The joint between a pool robot's motor housing and its flat cover must stay tight in chlorinated water at 3 m, and be opened now and then for repair. The housing's rim has a groove 3 mm wide and 2 mm deep. Its centre line is a rectangle of 183.2 × 237.2 mm with corners of 9.6 mm radius. The cover is screwed down until it meets the rim. What goes in the groove is needed 20,000 times a year.

Cord cut to length would leave a joint that can leak, so the seal is one closed ring, pressed in a compression mould to the groove's own outline. EPDM stands chlorinated water and keeps its spring for years.

The section is 2 mm wide and 2.5 high. Closing the cover squeezes it by 0.5 mm, which is 20%. Rubber changes shape but not volume, so the groove needs spare room: the section fills 5 of its 6 mm², or 83%, and at 2 mm height it spreads to about 2.5 mm, still clear of the groove's walls. Upright, flat sides keep it from rolling as it is laid in. The mould parts at half height.

CAD program (OpenSCAD, mm):

```openscad
// Case seal.

$fn = 96;

CASE_X0 = -34;
CASE_X1 = 146;
CASE_Y = 117;
GASKET_OUT = 1.6;
GASKET_W = 2;
GASKET_H = 2.5;
GASKET_R = 9.6;  // corner radius along the middle of the gasket

// The case's plan, grown outward, with its corners rounded by r.
module case_plan(grow, r) {
    offset(r = r)
        offset(delta = grow - r)
            translate([CASE_X0, -CASE_Y])
                square([CASE_X1 - CASE_X0, 2 * CASE_Y]);
}

module case_seal() {
    linear_extrude(GASKET_H)
        difference() {
            case_plan(GASKET_OUT + GASKET_W / 2, GASKET_R + GASKET_W / 2);
            case_plan(GASKET_OUT - GASKET_W / 2, GASKET_R - GASKET_W / 2);
        }
}

case_seal();
```
